A kettle's spout needs a cover that keeps ash out, is lifted by the water on pouring, and stays open when flicked back. Measure from the hinge pin's axis.

- Pin: 1.4 mm thick, 10.6 mm between its heads.
- Bracket: 2.5 mm thick, on the middle of the pin, with a radius of 2.1 mm round it.
- Mouth: its plane is 1.7 mm below the pin. It runs from under the pin to a lip 20.6 mm forward, and is about 13.5 mm wide.
- Stop: a horn on the bracket meets the cover's upper face 0.8 mm from the axis, at 143 degrees from shut, and reaches 3.6 mm out.

It works in steam and hot water, and nothing but its own weight may hold it. We use 1,500 a year.

The stream has to lift this cover, so it should be light: 0.8 mm brass C260, about 2 g. The sheet is springy enough to keep its curled knuckles, and is tinned on the side toward the water.

It is one laser-cut piece. Two tabs are curled through 280 degrees round the pin, at an inside radius of 0.8 mm. That is one sheet thickness, which the brass stands, and gives a 1.6 mm bore on the 1.4 mm pin. The knuckles span 10 mm and stay 0.3 mm clear of the bracket. A notch 2.4 mm deep between them clears its rounded end, and leaves the leaf long enough to meet the horn.

The leaf is 14 mm wide and 21.5 mm long. It covers the mouth and stands 0.9 mm past the lip, where a finger can catch it. Shut, it lies 0.1 mm above the mouth.

CAD program (FreeCAD, mm):

```python
"""Flap."""

import math

import FreeCAD as App
import Part
from FreeCAD import Vector

SHEET = 0.8  # thickness of the leaf and its knuckles
PLATE = 2.5  # thickness of the bracket between the knuckles
CURL_R, CURL_ANGLE, HINGE_W, HINGE_PLAY = 0.8, 280, 10, 0.3
FLAP_L = 21.5
FLAP_TIP = (5.5, 60)
FLAP_NOTCH = 2.4

notch = PLATE / 2 + HINGE_PLAY
tip_r, tip_angle = FLAP_TIP
leaf_z = -CURL_R - SHEET


def tip_point(angle):
    """A point on the tip's arc, by its angle from the middle of the leaf."""
    a = math.radians(angle)
    return Vector(FLAP_L - tip_r + tip_r * math.cos(a), tip_r * math.sin(a), leaf_z)


# The flank's arc leaves the tip tangentially and ends at the hinge
flank_start = tip_point(tip_angle)
flank_end = Vector(FLAP_NOTCH, HINGE_W / 2, leaf_z)
chord = flank_end - flank_start
a = math.radians(tip_angle)
inward = Vector(-math.cos(a), -math.sin(a), 0)
flank_r = chord.dot(chord) / (2 * chord.dot(inward))
flank_centre = flank_start + inward * flank_r
to_middle = (flank_start + flank_end) * 0.5 - flank_centre
to_middle.normalize()
flank_middle = flank_centre + to_middle * flank_r

# The leaf from the hinge line to its tip
tip = Part.Arc(tip_point(-tip_angle), tip_point(0), tip_point(tip_angle)).toShape()
left_flank = Part.Arc(flank_start, flank_middle, flank_end).toShape()
hinge_side = Part.makePolygon([
    flank_end,
    Vector(0, HINGE_W / 2, leaf_z),
    Vector(0, notch, leaf_z),
    Vector(FLAP_NOTCH, notch, leaf_z),
    Vector(FLAP_NOTCH, -notch, leaf_z),
    Vector(0, -notch, leaf_z),
    Vector(0, -HINGE_W / 2, leaf_z),
    Vector(FLAP_NOTCH, -HINGE_W / 2, leaf_z),
])
right_flank = Part.Arc(
    Vector(FLAP_NOTCH, -HINGE_W / 2, leaf_z),
    Vector(flank_middle.x, -flank_middle.y, leaf_z),
    tip_point(-tip_angle),
).toShape()
outline = Part.Wire([tip, left_flank] + hinge_side.Edges + [right_flank])
leaf = Part.Face(outline).extrude(Vector(0, 0, SHEET))

# The two knuckles, curled about the hinge line
knuckles = []
for y1, y2 in [(-HINGE_W / 2, -notch), (notch, HINGE_W / 2)]:
    section = Part.makePolygon([
        Vector(0, y1, leaf_z),
        Vector(0, y2, leaf_z),
        Vector(0, y2, -CURL_R),
        Vector(0, y1, -CURL_R),
        Vector(0, y1, leaf_z),
    ])
    knuckles.append(
        Part.Face(section).revolve(Vector(0, 0, 0), Vector(0, 1, 0), CURL_ANGLE)
    )

result = leaf.multiFuse(knuckles).removeSplitter()
Part.show(result)
```
